Design the boss that holds a hinge shaft in the side of a lifting tabletop. There are two per table, 2,000 a year.

Distances are from the table's centre line. The tabletop's side is a 3 mm steel web, its outer face at 175 mm, with a 25 mm hole. The shaft is 15.92 mm in diameter and ends at 178 mm; a 24 mm washer bolted to its end must bear on the boss, not on the shaft alone. Inboard, the arms' rotating bush ends in a flange at 114.5 mm, and the boss should limit the arms' side play to about 0.5 mm there.

The shaft can load the boss's inner end with up to 1,290 N, up or down. The web is thin, so the joint to it matters. Boss and frame are coated together; the shaft goes in afterwards.

The boss reaches from the web almost to the arms, so the shaft is left bare for only 0.5 mm before the bush flange. Its body is 60 mm long and ends at 115 mm.

I turn it from S235, which welds easily to the web. The body is 24.8 mm in diameter and slips into the 25 mm hole. A head, 30 mm across and 3 mm thick, stops against the web's outer face, sets the depth and offers an edge to weld. It ends at 178 mm, flush with the shaft, and the washer bears on it.

The 16 mm bore leaves a wall of 4.4 mm. With 1,290 N at the inner end, 57 mm from the web, bending is 74 N·m over 1,240 mm³, or 59 MPa. The bores are reamed in line after welding, and masked for coating.

The part in CadQuery (millimetres):

```python
"""Top boss. z = 0 is the web's outer face, 175 mm from the table's centre line, and z points outward."""

import cadquery as cq

TUBE_D = 25
SLIP_D = TUBE_D - 0.2  # TUBE_D is the web's hole, into which the boss slips for welding
BORE = 16
BOSS_D = SLIP_D
BOSS_HEAD_D = 30
BOSS_HEAD = 3
TOP_BOSS_L = 60

result = (
    cq.Workplane("XY")
    .circle(BOSS_HEAD_D / 2)
    .circle(BORE / 2)
    .extrude(BOSS_HEAD)
    .union(
        cq.Workplane("XY")
        .circle(BOSS_D / 2)
        .circle(BORE / 2)
        .extrude(-TOP_BOSS_L)
    )
)
```
